Design the block that joins a toy crane's mast to its turning shaft and carries the crane's upper half. Heights are from the top face of a fixed bearing disc, on the slew axis.

- Disc: acrylic, 2 mm thick, with an 8.0 mm hole in which this part turns. It also takes the weight, about 1 N.
- Shaft: 4 mm diameter, up to 15.5 mm, with a flat 1.2 mm from the axis over the whole height.
- A gear on the shaft has its top at -2.5 mm; this part reaches down to it.
- Mast foot: 25 mm square flange, 2.2 mm thick, underside at 17.5 mm, with four 2.8 mm holes on a 20 mm square.
- Torque 0.14 N m when the drive stalls; tilting moment 0.2 N m when a child lifts the crane by its jib.
- The mast must come off for repair.

Volume: 3,000 a year.

The part is a bearing and a clamp at once. Acetal runs dry in the acrylic disc and takes threads, so one moulding does both jobs. Its hub is 7.9 mm in the 8.0 mm hole, and an 11 mm shoulder rests on the disc.

Above that is a 29 x 29 x 11.5 mm block. It is cored from both sides to a 2 mm web with 2.2 mm walls, so there is no thick lump to sink.

Two M3 x 12 set screws at right angles hold the shaft, one of them on the flat. Their bosses run from wall to hub. At 0.14 N m the edge of the screw's 2 mm tip sees about 140 N, which 11 mm of thread carries at under 2 MPa. The block's width hides both screws.

The bore is reamed to 4.03 mm after moulding. Four corner bosses are tapped M2.5 in their lower half and clear above, so the mast's foot unscrews from the top.

The part in FreeCAD (millimetres):

```python
"""Turntable block. z = 0 is the level of the set screws. Cored from both sides down to a web"""

import math

import FreeCAD as App
import Part
from FreeCAD import Vector

DRAFT = 0.6
SHEET = 2                       # all acrylic plates
AXLE_D = 2
M25_CLEAR = 2.8
FOOT_H = 8
DECK = FOOT_H + SHEET
DISC_POST_H = 18
DISC_Z = DECK + DISC_POST_H
JOURNAL_D = 8
JOURNAL_PLAY = 0.1
BOX_H = 30
DRIVE_Z = DECK + BOX_H / 2                      # middle of the gear's teeth
RELIEF_D, RELIEF_H = 3.2, 0.4                   # room for the gate mark on a neighbour's hub
TABLE_FACE = 5
SHAFT_D = 4
BLOCK_BORE = 4.03
TABLE_TOP = DRIVE_Z + TABLE_FACE / 2
BLOCK, BLOCK_H, BLOCK_R, BLOCK_Z = 29, 11.5, 2.5, 36
BLOCK_WALL, BLOCK_WEB, BLOCK_BOSS_D, THRUST_D = 2.2, 2, 6, 11
SET_SCREW_D = 3
SET_SCREW_WAYS = (-90, 180)
FLANGE_PITCH = 20
FLANGE_SCREW_D = 2.5
set_screw = SET_SCREW_D
flange_screw = FLANGE_SCREW_D
bore = BLOCK_BORE

ORIGIN, X, Z = Vector(0, 0, 0), Vector(1, 0, 0), Vector(0, 0, 1)


def rounded_square(size, radius, centre):
    c = size / 2 - radius
    corners = ((c, c), (-c, c), (-c, -c), (c, -c))
    arcs = [Part.makeCircle(radius, centre + Vector(x, y, 0), Z, 90 * i, 90 * i + 90)
            for i, (x, y) in enumerate(corners)]
    edges = []
    for i, arc in enumerate(arcs):
        edges.append(Part.makeLine(arcs[i - 1].Vertexes[-1].Point, arc.Vertexes[0].Point))
        edges.append(arc)
    return Part.Wire(edges)


def drafted_square(size, radius, centre, height, taper):
    """Rounded square extruded along z, narrowing by the taper angle"""
    inset = abs(height) * math.tan(math.radians(taper))
    return Part.makeLoft([rounded_square(size, radius, centre),
                          rounded_square(size - 2 * inset, radius - inset, centre + Vector(0, 0, height))],
                         True, True)


half, mid_z = BLOCK_H / 2, BLOCK_Z + BLOCK_H / 2
thrust, foot = DISC_Z + SHEET - mid_z, TABLE_TOP - mid_z
inside = BLOCK - 2 * BLOCK_WALL
flange_points = [(x, y) for x in (-FLANGE_PITCH / 2, FLANGE_PITCH / 2)
                 for y in (-FLANGE_PITCH / 2, FLANGE_PITCH / 2)]

block = drafted_square(BLOCK, BLOCK_R, ORIGIN, half, DRAFT)
block = block.cut(drafted_square(inside, 3, Vector(0, 0, BLOCK_WEB / 2), half, -DRAFT))
block = block.multiFuse([drafted_square(BLOCK_BOSS_D, 1.5, Vector(x, y, half), -half, -DRAFT)
                         for x, y in flange_points]).removeSplitter()
block = block.fuse(block.mirror(ORIGIN, Z)).removeSplitter()

# hub: the journal runs in the bearing disc, the shoulder rests on it
journal, hub = (JOURNAL_D - JOURNAL_PLAY) / 2, JOURNAL_D / 2
relief = (RELIEF_D + SHAFT_D - AXLE_D) / 2
profile = [(0, foot + RELIEF_H), (relief, foot + RELIEF_H), (relief, foot),
           (journal - 0.3, foot), (journal, foot + 0.3), (journal, thrust), (THRUST_D / 2, thrust),
           (THRUST_D / 2 + 0.15, 0), (hub + 0.1, 0), (hub, half - 1), (0, half - 1)]
outline = Part.makePolygon([Vector(x, 0, z) for x, z in profile + profile[:1]])
block = block.fuse(Part.Face(outline).revolve(ORIGIN, Z, 360))

for way in SET_SCREW_WAYS:
    boss = Part.makeCylinder(BLOCK_BOSS_D / 2, BLOCK / 2 - 1, ORIGIN, X)
    block = block.fuse(boss.rotated(ORIGIN, Z, way))
block = block.removeSplitter()
for way in SET_SCREW_WAYS:
    hole = Part.makeCylinder(set_screw / 2, BLOCK, ORIGIN, X)
    block = block.cut(hole.rotated(ORIGIN, Z, way))
block = block.cut(Part.makeCylinder(bore / 2, 2 * BLOCK, Vector(0, 0, -BLOCK)))
for x, y in flange_points:
    block = block.cut(Part.makeCylinder(flange_screw / 2, 2 * BLOCK, Vector(x, y, -BLOCK)))
    block = block.cut(Part.makeCylinder(M25_CLEAR / 2, half, Vector(x, y, 0)))

result = block.removeSplitter()
Part.show(result)
```
